A small servo motor lies across a robot's forearm and bends the wrist through a toothed belt. Its mount must also set the belt's tension. Distances run rearward from the wrist axis; heights are from the forearm's centre line.

- Seat in the forearm: a flat pocket from 120 to 252, ±36 high, its corners rounded to 9 mm, with M4 threads at 138 and 220, ±30 high.
- A window through the pocket's floor runs from 122 to 290, ±25 high.
- Motor: 40 mm square, 0.65 kg, 30 mm pilot, two M4 screws on 46 mm, put in from the motor's side. It hangs in the window, nominally at 159.7; allow 2 mm each way.
- Connector block in the window: 36 mm square, centred at 228, M4 threads at ±10 along the arm.
- Cable clamp: one M4 screw at 276.
- Peak belt pull: 27 N.
- Make 300 a year.

One flat plate can hold motor, connector block and clamp, so all three go into the forearm together. It is laser-cut from 5 mm S235 and zinc plated. Five millimetres give the M4 motor screws about seven turns of thread, without loose nuts.

The main part is 124 × 70 mm. Four slots, 9.5 × 4.5 mm, let it slide 2.5 mm each way along the arm, which covers the 2 mm asked for. At both ends of that travel it stays inside the 132 mm pocket.

The clamp lies beyond the pocket, so a tongue 36 mm wide reaches into the window. Its tip is 285 mm from the wrist axis and keeps 2.5 mm from the window's end when the plate is fully back.

A 30.3 mm hole centres the motor's pilot. The block hangs on two 4.5 mm clearance holes and the clamp on a tapped M4.

CAD program (build123d, mm):

```python
"""Motor plate of J5, the axis that bends the wrist. Its slots set the tension of the belt.

x runs forward along the arm, with the wrist axis at x = 630; z is the height from the forearm's centre line.
The plate lies on the pocket's floor at y = 50, and y points out of the forearm.
"""

import math
from collections import namedtuple
from dataclasses import dataclass
from build123d import *

FOREARM = 630
GROOVE_W = 4
PITCH = {3: 0.5, 4: 0.7, 5: 0.8, 6: 1, 8: 1.25, 10: 1.5, 12: 1.75, 16: 2, 20: 2.5}
CLEAR = {3: 3.4, 4: 4.5, 5: 5.5, 6: 6.6, 8: 9, 10: 11, 12: 13.5, 16: 18, 20: 22}
WAYS = {"+x": (1, 0, 0), "-x": (-1, 0, 0), "+y": (0, 1, 0), "-y": (0, -1, 0), "+z": (0, 0, 1), "-z": (0, 0, -1)}


def polar(r, angle, centre=(0, 0)):
    return centre[0] + r * math.cos(math.radians(angle)), centre[1] + r * math.sin(math.radians(angle))


def ring(pcd, count, start=0, centre=(0, 0)):
    return [polar(pcd / 2, start + 360 * k / count, centre) for k in range(count)]


def grid(us, vs):
    return [(u, v) for u in us for v in vs]


def both(size):
    return -size, size


def box(u0, u1, v0, v1, r=0):
    return [(u0, v0, r), (u1, v0, r), (u1, v1, r), (u0, v1, r)]


def point(way, at, u=0, v=0):
    """The point at that place along the axis of way; u and v are the other two coordinates, in the order x, y, z."""
    return {"x": (at, u, v), "y": (u, at, v), "z": (u, v, at)}[way[1]]


def facing(way, at, u=0, v=0, turn=0):
    """A place whose z points that way."""
    return Plane(point(way, at, u, v), x_dir=(0, 1, 0) if way[1] == "x" else (1, 0, 0), z_dir=WAYS[way]).location * Rot(0, 0, turn)


@dataclass(frozen=True)
class Holes:
    """Like holes in a face that looks one way. kind: drill, tap, ream, bore or groove. seat: diameter and height of a spot face over them."""

    way: str
    at: float
    points: list
    d: float
    depth: float
    kind: str = "drill"
    seat: tuple = None
    lead: float = 0
    through: bool = False
    fine: float = None  # the pitch of a fine thread

    @property
    def pitch(self):
        return self.fine or PITCH[self.d]

    @property
    def core(self):
        return round(self.d - self.pitch + 0.01, 1)

    @property
    def drilled(self):
        return self.depth + 3 * self.pitch if self.kind == "tap" and not self.through else self.depth

    @property
    def floor(self):
        return self.at - sum(WAYS[self.way]) * self.depth

    def places(self, above=0):
        return [facing(self.way, self.at, *p) * Pos(0, 0, above) for p in self.points]


def tapped(way, at, points, size, depth, **more):
    return Holes(way, at, points, size, depth, "tap", **more)


def clear(way, at, points, size, depth, **more):
    return Holes(way, at, points, CLEAR[size], depth, through=True, **more)


Flat = namedtuple("Flat", "way at outline height")
Gear = namedtuple("Gear", "module teeth tip shift backlash")
Clamp = namedtuple("Clamp", "screw width foot height way_z ways")


def t5(teeth):
    """A T5 pulley to DIN 7721, with grooves 2 mm deep."""
    tip, module = round(teeth * 5 / math.pi - 0.84, 1), 1.5  # a shifted gear hob generates the grooves
    return Gear(module, teeth, tip, round((tip / 2 - 2) / module - teeth / 2 + 1.25, 2), 0.5)


def belt_span(large, small, length):
    """The centre distance at which a T5 belt of that length is taut."""
    straight = length - 2.5 * (large.teeth + small.teeth)
    return (straight + math.sqrt(straight ** 2 - 2 * (large.tip - small.tip) ** 2)) / 4


Motor = namedtuple("Motor", "side stator_l brake_l encoder_l encoder_d flange_t pilot_d pilot_h pcd screw screws shaft_d shaft_l end_screw")
M40 = Motor(40, 58, 25, 22, 38, 5, 30, 2.5, 46, 4, 2, 8, 25, 3)  # the motor on this plate
WRIST_TRUNK_D = 7
J4_CLAMP = Clamp(4, 14, 0, 22, 14, ((-8, WRIST_TRUNK_D), (8, WRIST_TRUNK_D)))
LEDGE_Y = 50  # the pocket's floor, on which the plate lies
J5_PULLEY, J5_PINION, J5_BELT = t5(32), t5(20), 450
J5_MOTOR_AT = (FOREARM - belt_span(J5_PULLEY, J5_PINION, J5_BELT), 0)
J5_PLATE, J5_PLATE_T, J5_PLATE_SCREWS = box(382, 506, -35, 35, 8), 5, grid((410, 492), both(30))
J5_PLATE_MOTOR_HOLES = tapped("-y", LEDGE_Y, ring(M40.pcd, 2, -45, J5_MOTOR_AT), 4, J5_PLATE_T, through=True)
FOREARM_BLOCK, FOREARM_BLOCK_AT = (36, 36, 20), (402, 0)  # harness connector block
J5_PLATE_BLOCK_HOLES = clear("+y", LEDGE_Y + J5_PLATE_T, grid([FOREARM_BLOCK_AT[0] + u for u in both(FOREARM_BLOCK[0] / 2 - 8)], (0,)), 4, J5_PLATE_T)
J5_PLATE_TONGUE = box(345, 390, -18, 18, 6)  # reaches into the window, and carries the cable clamp
J5_PLATE_CLAMP_HOLE = tapped("-y", LEDGE_Y, [(354, 0)], J4_CLAMP.screw, J5_PLATE_T, through=True)


def outline(points, axis="+z", at=0):
    """A sketch square to an axis through (u, v) corners; a third number rounds the corner, or chamfers it if negative."""
    plane = {"x": Plane.YZ.offset(at), "y": Plane.XZ.offset(-at), "z": Plane.XY.offset(at)}[axis[1]]
    with BuildSketch(plane) as sketch:
        Polygon([p[:2] for p in points], align=None)
        for u, v, size in (p for p in points if len(p) == 3 and p[2]):
            corner = sketch.vertices().sort_by_distance((u, v))[0]
            fillet(corner, size) if size > 0 else chamfer(corner, -size)
    return sketch.sketch


def prism(points, axis, start, end, taper=0, round_end=0, mode=Mode.ADD):
    """Extrudes an outline along an axis from start to end, with draft, and rounds the edges of the far end."""
    way = Vector(WAYS["+" + axis]) * math.copysign(1, end - start)
    with BuildPart() as solid:
        face = outline(points, "+" + axis, start).face()
        extrude(face if face.normal_at().dot(way) > 0 else -face, abs(end - start), taper=taper)
        if round_end:
            fillet(solid.faces().sort_by(Axis((0, 0, 0), way))[-1].edges(), round_end)
    add(solid.part, mode=mode)


def revolved(profile):
    """The solid of a profile of (diameter, z) corners."""
    with BuildPart() as solid:
        revolve(outline([(d / 2, *rest) for d, *rest in profile], "+y"), Axis.Z)
    return solid.part


def spin(profile, axis="z", centre=(0, 0), mode=Mode.ADD):
    add(facing("+" + axis, 0, *centre) * revolved(profile), mode=mode)


def rod(d, axis, start, end, centre=(0, 0), mode=Mode.ADD):
    spin([(0, start), (d, start), (d, end), (0, end)], axis, centre, mode)


def machine(*features):
    """Cuts flats, bores and holes."""
    for f in features:
        if isinstance(f, Flat):
            prism(f.outline, f.way[1], f.at, f.at + sum(WAYS[f.way]) * f.height, mode=Mode.SUBTRACT)
            continue
        top = [(0, f.seat[1]), f.seat, (f.seat[0], 0)] if f.seat else [(0, 0)]
        mouth = [(f.d + 2 * f.lead, 0), (f.d, -f.lead)] if f.lead else [(f.d, 0)]
        core = [(f.core, -f.depth), (f.core, -f.drilled)] if f.drilled > f.depth else []
        tool = revolved(box(f.d - 2 * GROOVE_W, f.d, -f.depth, 0) if f.kind == "groove" else [*top, *mouth, (f.d, -f.depth), *core, (0, -f.drilled)])
        add([place * tool for place in f.places()], mode=Mode.SUBTRACT)


def slot(centre, length, width, angle=0):
    with BuildSketch() as sketch, Locations(centre):
        SlotOverall(length, width, angle)
    return sketch.sketch


top = LEDGE_Y + J5_PLATE_T
with BuildPart() as plate:
    prism(J5_PLATE, "y", LEDGE_Y, top)
    prism(J5_PLATE_TONGUE, "y", LEDGE_Y, top)
    rod(M40.pilot_d + 0.3, "y", LEDGE_Y, top, J5_MOTOR_AT, Mode.SUBTRACT)
    for centre in J5_PLATE_SCREWS:
        extrude(Plane.XZ.offset(-top) * slot(centre, CLEAR[4] + 5, CLEAR[4]), J5_PLATE_T, mode=Mode.SUBTRACT)
    machine(J5_PLATE_MOTOR_HOLES, J5_PLATE_BLOCK_HOLES, J5_PLATE_CLAMP_HOLE)

result = plate.part
```
